The magnets of a six-pole servo rotor need a carrier that also closes their magnetic circuit. It passes 108 Nm to the shaft at up to 2,000 rpm. Datum: its front end and the keyway's centre line.

- Shaft seat: 45.08 mm, along all but the last 2 mm of a 136 mm length; a key 14 mm wide stands 3.5 mm above it.
- Magnets: 24 arc tiles, inner radius 51 mm, 30 mm long, 53° wide, in four rows from 8 to 128 mm. Pole middles lie at 30°, 90° and so on; each row is turned 2.5° from the last, symmetrically.
- Between neighbouring tiles a 6 x 8 mm pin stands 3.5 mm proud, to fix their places.
- A ring of 90.1 mm bore and 8 mm width closes each end.
- Air-gap field 0.68 T; keep the mass low.
- Dry interior, about 120 °C. 3,000 a year.

Solid C45 carries both flux and torque, and the round form is turned from bar with bore and magnet seat in one chucking, so the tiles run true to the shaft. The seat is 102 mm in diameter; each end steps down to 90 mm for 8 mm to centre its ring.

The 45 mm bore is 0.08 mm smaller than the shaft, so the core is shrunk on. The key sets the angle and backs up the grip. Its keyway runs right through, because it is broached.

Six 15 mm holes at 35 mm radius take out about 1.1 kg. They lie under the pole middles, where the flux divides to either side and the metal carries little of it; under the tiles, 8.5 mm of steel remains outside them.

The 24 pin holes are reamed 4.5 mm deep and follow the 2.5° stagger. A tile gap of 7° at 51 mm radius is 6.2 mm, so each 6 mm pin leaves about 0.1 mm a side.

CAD program (CadQuery, mm):

```python
"""Rotor core."""

from math import radians, tan
import cadquery as cq

SHEET_T, SHEETS, SLOTS, POLES = 0.5, 240, 36, 6
STACK_L = SHEETS * SHEET_T
CORE_D, CORE_BORE_D, CORE_STEP_D, CORE_HOLE_D, CORE_HOLE_R = 102, 45, 90, 15, 35
TILE_ROWS = 4
TILE_L = STACK_L / TILE_ROWS
SKEW_STEP = 360 / SLOTS / TILE_ROWS  # from row to row: a skew of one slot pitch, against cogging
TILE_PIN, TILE_PIN_OUT = (6, 8), 3.5  # each tile lies between two pins, with 0.1 of play a side
RING_W = 8
CORE_L = STACK_L + 2 * RING_W
CORE_KEY = (14, 9, 125, 5.5)


def pin_seat(diameter, depth):
    """A blind hole that is reamed to its floor, so that the pin bottoms in the 118 degree cone."""
    core = diameter / 2 - 0.1
    return (
        cq.Workplane("XZ")
        .polyline([(0, 0), (0, diameter / 2), (-depth, diameter / 2), (-depth, core), (-depth - core / tan(radians(59)), 0)])
        .close()
        .revolve(360, (0, 0, 0), (1, 0, 0))
    )


def hub_keyway(key, diameter):
    """Width, and distance of its floor from the axis, after DIN 6885."""
    return key[0] + 0.02, diameter / 2 + key[1] - key[3] + 0.3


POLE_ANGLES = [(k + 0.5) * 360 / POLES for k in range(POLES)]  # from the keyway
TILES = [(RING_W + row * TILE_L, a + (row - (TILE_ROWS - 1) / 2) * SKEW_STEP) for row in range(TILE_ROWS) for a in POLE_ANGLES]  # front end on the core, middle angle
TILE_PIN_IN = TILE_PIN[1] - TILE_PIN_OUT
CORE_END = [(CORE_STEP_D / 2 - 0.5, 0), (CORE_STEP_D / 2, 0.5), (CORE_STEP_D / 2, RING_W), (CORE_D / 2, RING_W)]
CORE_MOUTH = [(CORE_BORE_D / 2 + 0.8, 0), (CORE_BORE_D / 2, 0.8)]

half, (width, reach) = CORE_MOUTH[::-1] + CORE_END, hub_keyway(CORE_KEY, CORE_BORE_D)
core = (
    cq.Workplane("XZ")
    .polyline(half + [(r, CORE_L - z) for r, z in half[::-1]])
    .close()
    .revolve(360, (0, 0, 0), (0, 1, 0))
)

# lightening holes, under the poles' middles
holes = (
    cq.Workplane("XY")
    .polarArray(CORE_HOLE_R, POLE_ANGLES[0], 360, POLES)
    .circle(CORE_HOLE_D / 2)
    .extrude(CORE_L)
)
keyway = cq.Workplane("XY").box(reach, width, CORE_L, centered=(False, True, False))
core = core.cut(holes).cut(keyway)

seat = pin_seat(TILE_PIN[0], TILE_PIN_IN)
for z, a in TILES:
    core = core.cut(
        seat.translate((CORE_D / 2, 0, z + TILE_L / 2)).rotate((0, 0, 0), (0, 0, 1), a - 180 / POLES)
    )

result = core
```
